- Keeps heat from a toaster's deck off the wiring, fan and speed control below, and off a safety phial that trips at 100 °C.
- Reference: centre plane x 0, toaster front y 0, counter z 0.
- Deck: underside z 222; its side flanges have inner faces at x ±93. Four 4.2 mm tapping screws pass through them at y 90 and 280, z 211, and need something to bite into.
- Screw tips also enter at z 211: left at y 185 and 215, right at y 185.
- The bay ends at y 293. The control panel's back is at y 21.
- A 10 mm pilot lamp stands behind the panel at x -79, z 203, with leads behind it.
- Cable clips hang below on tapping screws at x/y 56/95, 56/160 and -20/171; the phial's clip at -24/240.
- It slides in from the front. 3,000 a year.

A plate touching the deck would simply pass the heat on, so this one hangs below it with a gap. Its upper face is at z 205, which leaves 17 mm of air under the deck. It is 1 mm stainless 304, laser cut and folded.

Two flanges turn up by 15 mm and fit between those of the deck. Their 3.2 mm holes take the thread of the deck's own four screws, so the shield needs no extra fixings. Larger 5 mm holes clear the other screw tips.

The main plate runs from y 80 to 290. Ahead of it, a narrower nose reaches y 26 over the controls. The nose starts at x -64 and so leaves 10 mm beside the lamp's barrel. Four more 3.2 mm holes in the plate take the clips, which keep the leads up and away from the fan.

CAD program (FreeCAD, mm):

```python
"""Heat shield. Roof of the electrical bay, with 17 of still air between it and the hot deck; its nose leaves room for the lamp."""

import FreeCAD as App
import Part
from FreeCAD import Vector

T, R = 1, 1.5
B = R + T  # from a square corner to the start of its bend
PILOT, CLEAR = 3.2, 5  # for ST4.2 tapping screws
MOUTH = 94
DECK_Z = 223
BAY_END = 293
SHIELD_Z, SHIELD_Y, SHIELD_NOSE = 204, 80, (-64, 26)
FLANGE = 15
RUN_ON_Y = 200
RUN_ON_HOLES = 30

SCREW_Z = DECK_Z - 12
LEAD_CLIPS = [(56, 95), (56, 160), (-20, 171)]
BULB_CLIP = (-24, 240)
DECK_SCREWS = [(90, SCREW_Z), (280, SCREW_Z)]
# these pass the flanges of deck and heat shield
LEFT_TIPS = [(RUN_ON_Y + k * RUN_ON_HOLES / 2, SCREW_Z) for k in (-1, 1)]
RIGHT_TIPS = [(RUN_ON_Y - RUN_ON_HOLES / 2, SCREW_Z)]

x = MOUTH - T - B
length = BAY_END - 3 - SHIELD_Y


def round_bottomed_box(half_width, z, radius):
    """Box along Y, with its two long bottom edges rounded."""
    box = Part.makeBox(2 * half_width, length, FLANGE, Vector(-half_width, SHIELD_Y, z))
    edges = [
        e for e in box.Edges
        if e.BoundBox.YLength > length / 2 and e.BoundBox.ZMax < z + FLANGE / 2
    ]
    return box.makeFillet(radius, edges)


# floor with a flange up each side
inside = round_bottomed_box(x + R, SHIELD_Z + T, R)
shield = round_bottomed_box(x + B, SHIELD_Z, B).cut(inside)

# nose
nose = Part.makeBox(
    x - 2 - SHIELD_NOSE[0], SHIELD_Y - SHIELD_NOSE[1], T, Vector(*SHIELD_NOSE, SHIELD_Z)
)
shield = shield.fuse(nose).removeSplitter()

# screw holes in the floor and the flanges
clip_screws = [
    Part.makeCylinder(PILOT / 2, T, Vector(px, py, SHIELD_Z))
    for px, py in [*LEAD_CLIPS, BULB_CLIP]
]
deck_screws = [
    Part.makeCylinder(PILOT / 2, 2 * MOUTH, Vector(-MOUTH, py, pz), Vector(1, 0, 0))
    for py, pz in DECK_SCREWS
]
left_tips = [
    Part.makeCylinder(CLEAR / 2, MOUTH, Vector(0, py, pz), Vector(-1, 0, 0))
    for py, pz in LEFT_TIPS
]
right_tips = [
    Part.makeCylinder(CLEAR / 2, MOUTH, Vector(0, py, pz), Vector(1, 0, 0))
    for py, pz in RIGHT_TIPS
]

result = shield.cut(clip_screws + deck_screws + left_tips + right_tips)
Part.show(result)
```
